This part joins a motor, a spindle cartridge and two pivots in a tilting head. Datum: motor face z = 0, spindle along z, pivots along y at z = 26 mm.

- Motor: 86 square, pilot 73 x 1.6, four M6 on a 69.6 square.
- Coupling: 44 diameter, z = 2.5 to 36.5. Its clamp screws, at y = 16 and z = 8.75 and 30.25, are turned from +x.
- Bearing sleeve: pilot 55 down to z = 44.5, collar 86 bearing at z = 58. A plate 92 square, corners R10, covers it, flush at z = 68, with four M6 on a 100 circle.
- Pivots bear at y = ±55 with 22 mm spigots, 27 long at -y and 4 at +y. Each has four M5 on a 34 circle: -y at 45°, screwed from inside; +y at 0°, from outside.
- Leads, 4.8 across, rise at y = -48.5 into the -y spigot.
- Moment about the pivots: 42 N m.
- 400 a year.

Everything meets in one block, so I mill it from solid 6061-T6, 95 x 110 x 68 mm, and anodise it with the seats masked. A weldment would need the same boring afterwards.

From the motor's side a room 56 mm square goes 46 mm deep, with R10 corners for a long cutter. It leaves 6 mm beside the coupling. Above it a 55 mm bore guides the sleeve for 12 mm. That bore and the motor's recess are cut in one set-up, so the coupling has little offset to take up.

The top pocket is 92.3 mm square and 10 mm deep. It leaves walls of only 1.35 mm in x, which carry nothing.

A 22 mm bore runs through both end walls. The 5.5 mm screw holes at 45° also go through both: in the far wall they let a key reach the inside screws. Two 8 mm holes from +x lead to the coupling's screws, and another 8 mm hole takes the leads up.

The part in FreeCAD (millimetres):

```python
"""Housing. z = 0 is the motor's face."""

from math import cos, radians, sin, sqrt

import FreeCAD as App
import Part
from FreeCAD import Vector

PITCH = {2: 0.4, 3: 0.5, 4: 0.7, 5: 0.8, 6: 1, 8: 1.25}
CLEAR = {2: 2.4, 3: 3.4, 4: 4.5, 5: 5.5, 6: 6.6, 8: 9}
EDGE = 0.5  # the usual chamfer
HOUSING_W, HOUSING_L, HOUSING_TOP, HOUSING_BOTTOM = 95, 110, 42, -26
PLATE_W, PLATE_T, PLATE_R, PLATE_CIRCLE = 92, 10, 10, 100
ROOM_W, ROOM_R, ROOM_H = 56, 10, 46  # round the coupling
PLATE_PLAY = 0.3
PLATE_TAP = 14
MOTOR_TAP, PILOT_DEPTH, PILOT_PLAY = 15, 3.5, 0.02  # NEMA 34 mount, whose H7 recess centres the motor
SPIGOT_D = 22
TRUNNION_CIRCLE = 34
REAR_TAP = 12
WIRE_HOLE = 8
WIRE_Y = -48.5
ACCESS_D = 8
MOTOR_HOLES = 69.6
MOTOR_PILOT = 73
COUPLING_L = 34
COUPLING_HUB = 12.5
COUPLING_Z = 2.5
COUPLING_SCREW = 16
SLEEVE_PILOT = 55
HOUSING_H = HOUSING_TOP - HOUSING_BOTTOM
SLEEVE_Z = HOUSING_H - PLATE_T
TAIL_Z = COUPLING_Z + COUPLING_L - COUPLING_HUB
FLIP = App.Placement(Vector(0, 0, 0), App.Rotation(Vector(1, 0, 0), 180))
ACCESS_Z = [COUPLING_Z + COUPLING_HUB / 2, TAIL_Z + COUPLING_HUB / 2]


def polar(r, angle):
    return Vector(r * cos(radians(angle)), r * sin(radians(angle)), 0)


def ring(circle, n, start=0):
    return [polar(circle / 2, start + 360 * k / n) for k in range(n)]


def square(pitch):
    return ring(pitch * sqrt(2), 4, 45)


def turned(profile):
    """A solid of revolution about z, from its (radius, z) corners."""
    points = [Vector(r, 0, z) for r, z in profile]
    face = Part.Face(Part.makePolygon(points + points[:1]))
    return face.revolve(Vector(0, 0, 0), Vector(0, 0, 1), 360)


def drilled(d, depth):
    """A blind hole down from z = 0, ending in the point of its drill."""
    return turned([(0, 0), (d / 2, 0), (d / 2, -depth), (0, -depth - 0.3 * d)])


def tap_drill(d, depth):
    """Size and full depth of the drill for a blind thread."""
    return round(d - PITCH[d], 1), depth + 3 * PITCH[d]


def tapped(d, depth):
    thread = Part.makeCylinder(d / 2, depth, Vector(0, 0, -depth))
    return thread.fuse(drilled(*tap_drill(d, depth))).removeSplitter()


def rounded_box(width, radius, height, z):
    """A square block on z, with its upright edges rounded."""
    block = Part.makeBox(width, width, height, Vector(-width / 2, -width / 2, z))
    upright = [e for e in block.Edges if e.BoundBox.ZLength > height / 2]
    return block.makeFillet(radius, upright)


def placed(shape, place, points):
    """Copies of the shape at points in the frame of a placement."""
    return [shape.transformed((place * App.Placement(p, App.Rotation())).toMatrix()) for p in points]


housing = Part.makeBox(HOUSING_W, HOUSING_L, HOUSING_H, Vector(-HOUSING_W / 2, -HOUSING_L / 2, 0))
housing = housing.makeChamfer(EDGE, housing.Edges)
housing = housing.cut(rounded_box(ROOM_W, ROOM_R, ROOM_H, 0))
housing = housing.cut(rounded_box(PLATE_W + PLATE_PLAY, PLATE_R, PLATE_T, SLEEVE_Z))
housing = housing.cut(Part.makeCylinder(SLEEVE_PILOT / 2, HOUSING_H))

sleeve = App.Placement(Vector(0, 0, SLEEVE_Z), App.Rotation())
housing = housing.cut(placed(tapped(6, PLATE_TAP), sleeve, ring(PLATE_CIRCLE, 4, 45)))

# NEMA 34 mount
housing = housing.cut(Part.makeCylinder((MOTOR_PILOT + PILOT_PLAY) / 2, PILOT_DEPTH))
housing = housing.cut(placed(tapped(6, MOTOR_TAP), FLIP, square(MOTOR_HOLES)))

across = App.Placement(Vector(0, 0, -HOUSING_BOTTOM), App.Rotation(Vector(1, 0, 0), 90))
spigot = Part.makeCylinder(SPIGOT_D / 2, HOUSING_L, Vector(0, 0, -HOUSING_L / 2))
housing = housing.cut(placed(spigot, across, [Vector(0, 0, 0)]))
# for the front trunnion's screws, and in the rear wall for their key
screw = Part.makeCylinder(CLEAR[5] / 2, HOUSING_L, Vector(0, 0, -HOUSING_L / 2))
housing = housing.cut(placed(screw, across, ring(TRUNNION_CIRCLE, 4, 45)))

rear = App.Placement(Vector(0, HOUSING_L / 2, -HOUSING_BOTTOM), App.Rotation(Vector(1, 0, 0), -90))
housing = housing.cut(placed(tapped(5, REAR_TAP), rear, ring(TRUNNION_CIRCLE, 4)))

housing = housing.cut(Part.makeCylinder(WIRE_HOLE / 2, -HOUSING_BOTTOM, Vector(0, WIRE_Y, 0)))

for z in ACCESS_Z:
    housing = housing.cut(
        Part.makeCylinder(ACCESS_D / 2, HOUSING_W, Vector(0, COUPLING_SCREW, z), Vector(1, 0, 0))
    )

result = housing.removeSplitter()
Part.show(result)
```
